Front end of a 40 mm square, 50 W servo motor. It bolts the motor to its machine and holds the fixed shaft bearing. Stations run rearward from the mounting face, angles from the top.

- Machine: four M4 screws on a 46 mm circle, at the corners.
- Housing: front face at 5.5, bore 35 mm. Four M2.5 screws at radius 20.35 (60, 150, 210, 300°) pull it up; their tips reach station 2.
- Bearing: 8 × 19 × 6, from 5.8 to 11.8.
- A front ring, 29.979–29.994 mm across, clamps the bearing's outer ring at 5.8. Three M2.5 screws at radius 12 (60, 180, 300°), tips at 11. It must run within 0.02 mm of the bearing's axis.
- Behind: winding resin from 13.6; an 11 mm shaft passes through.
- Load: 126 N radial and 40 N rearward at the bearing.
- IP65 at the housing joint.
- 30,000 a year.

At 30,000 a year a die pays, so this is an A380 casting, turned where it locates something.

A hub 34.96 mm across enters the housing to station 13.2, 0.4 mm short of the resin. It carries a groove for a 1 mm O-ring, squeezed 25 %. The ring's recess (30.01 mm) and the bearing seat (19.01 mm) are turned in one clamping, which puts them on one axis. That alone doesn't keep the ring within 0.02 mm of the bearing's: with the recess held to 30.002–30.018 mm, the ring's play lets it sit 0.0195 mm off, and the bearing's play in its H6 seat adds 0.011 mm, so the worst case misses by 0.01 mm. Each ring must therefore be gauged from the turning shaft once its screws are tight, and loosened and reset if it is over. The recess is 5.95 mm deep, so the ring stops 0.15 mm off its floor and its screws clamp the bearing. Behind the bearing a 1.4 mm shoulder takes the thrust, with a 15.6 mm opening for the shaft.

Nine cored pockets between the ring screws stop the hub being a thick lump. They leave about 2 mm under the recess. All seven tapped holes are blind, so they open no path for water.

The part in CadQuery (millimetres):

```python
"""Flange. z = 0 is the mounting face and z runs rearward; +x is the motor's top, from which angles count."""

import math
import cadquery as cq

SQUARE = 40
LOBE_CIRCLE = 20.35  # radius of the four screws that pull up the housing
BODY_SCREW_ANGLES = (60, 150, 210, 300)
LEAD_IN = 0.4
EDGE = 0.3
SPIGOT_PLAY = 0.04
STOCK = 0.5  # on machined faces of the castings
DRAFT = 1
CORE_DRAFT = 2
GROOVE_W = 1.5
GROOVE_DEPTH = 0.75
M2_5 = (2.5, 0.45)
FLANGE_T = 5.5
FLANGE_R = 3.5
MOUNT_CIRCLE = 46
MOUNT_HOLE = 4.5
PILOT_D = 30
FRONT_BEARING_AT = 5.8
RING_GAP = 0.15  # the front ring stays off the floor of its recess, so its screws clamp the bearing's outer ring
RING_SEAT = FRONT_BEARING_AT + RING_GAP
RING_SEAT_D = PILOT_D + 0.01
FRONT_BORE = 35
FRONT_GROOVE_AT = 8
POCKET_ANGLES = (0, 30, 90, 120, 150, 210, 240, 270, 330)  # cored out between the screws
POCKET_CIRCLE = 13.1
POCKET_D = 4.6
POCKET_DEPTH = 5.2
BODY_TAP = (4.2, 4.85)  # blind holes for the body and ring screws: tapped, drilled
RING_TAP = (5.8, 6.45)
RING_LIP_D = 15.6
RING_SCREW_CIRCLE = 12
RING_SCREW_ANGLES = (60, 180, 300)
FRONT_BEARING = (8, 19, 6, 11.5)  # 698: bore, outside, width, inner ring
FRONT_SEAT_D = FRONT_BEARING[1] + 0.01  # H6
BEARING_END = FRONT_BEARING_AT + FRONT_BEARING[2]
BEARING_SHOULDER = 1.4  # in the flange, behind the outer ring
HUB_END = BEARING_END + BEARING_SHOULDER
CAST_R = 0.8


def polar(radius, angle):
    return (radius * math.cos(math.radians(angle)), radius * math.sin(math.radians(angle)))


def slope(angle):
    return math.tan(math.radians(angle))


def points_at(radius, angles, z):
    """A workplane at height z with a point at each angle."""
    return cq.Workplane("XY", origin=(0, 0, z)).pushPoints([polar(radius, a) for a in angles])


def tapped_holes(places, thread, tapped, drilled):
    """Blind tapped holes from the given points; negative depths run down."""
    d, pitch = thread
    return places.circle(d / 2).extrude(tapped).union(places.circle((d - pitch) / 2).extrude(drilled))


def core_pin(d, length):
    """A blind cored hole with a rounded floor on z = 0; d is its mouth."""
    cone = cq.Solid.makeCone(d / 2 - length * slope(2 * CORE_DRAFT), d / 2, length)
    return cq.Workplane(obj=cone).faces("<Z").edges().fillet(CAST_R)


SPIGOT_R = (FRONT_BORE - SPIGOT_PLAY) / 2
GROOVE_R = FRONT_BORE / 2 - GROOVE_DEPTH

# half sections (radius, z)
FLANGE_FRONT = [(RING_SEAT_D / 2 + EDGE, 0), (RING_SEAT_D / 2, EDGE), (RING_SEAT_D / 2, RING_SEAT), (FRONT_SEAT_D / 2 + EDGE, RING_SEAT), (FRONT_SEAT_D / 2, RING_SEAT + EDGE),
                (FRONT_SEAT_D / 2, BEARING_END), (RING_LIP_D / 2, BEARING_END), (RING_LIP_D / 2, HUB_END)]
FLANGE_REAR = [(SPIGOT_R - LEAD_IN, HUB_END), (SPIGOT_R, HUB_END - LEAD_IN),
               (SPIGOT_R, FRONT_GROOVE_AT + GROOVE_W), (GROOVE_R, FRONT_GROOVE_AT + GROOVE_W), (GROOVE_R, FRONT_GROOVE_AT), (SPIGOT_R, FRONT_GROOVE_AT),
               (SPIGOT_R, FLANGE_T)]

# drafted square outline, tall enough to clear the hub
outline = (
    cq.Workplane("XY", origin=(0, 0, -STOCK))
    .placeSketch(cq.Sketch().rect(SQUARE, SQUARE).vertices().fillet(FLANGE_R))
    .extrude(HUB_END + 2 * STOCK, taper=DRAFT)
)

flange = (
    cq.Workplane("XZ")
    .polyline([(SQUARE, 0), *FLANGE_FRONT, *FLANGE_REAR, (SQUARE, FLANGE_T)])
    .close()
    .revolve(360, (0, 0), (0, 1))
    .intersect(outline)
)

# pockets
pin = core_pin(POCKET_D, POCKET_DEPTH + STOCK).val()
pockets = points_at(POCKET_CIRCLE, POCKET_ANGLES, HUB_END - POCKET_DEPTH).eachpoint(lambda loc: pin.moved(loc), True)
flange = flange.cut(pockets)

# mounting holes
mount_holes = cq.Workplane("XY").polarArray(MOUNT_CIRCLE / 2, 45, 360, 4).circle(MOUNT_HOLE / 2).extrude(FLANGE_T)
flange = flange.cut(mount_holes)

# ring screws from the front, body screws from the rear
flange = flange.cut(tapped_holes(points_at(RING_SCREW_CIRCLE, RING_SCREW_ANGLES, RING_SEAT), M2_5, *RING_TAP))
flange = flange.cut(tapped_holes(points_at(LOBE_CIRCLE, BODY_SCREW_ANGLES, FLANGE_T), M2_5, -BODY_TAP[0], -BODY_TAP[1]))

result = flange
```
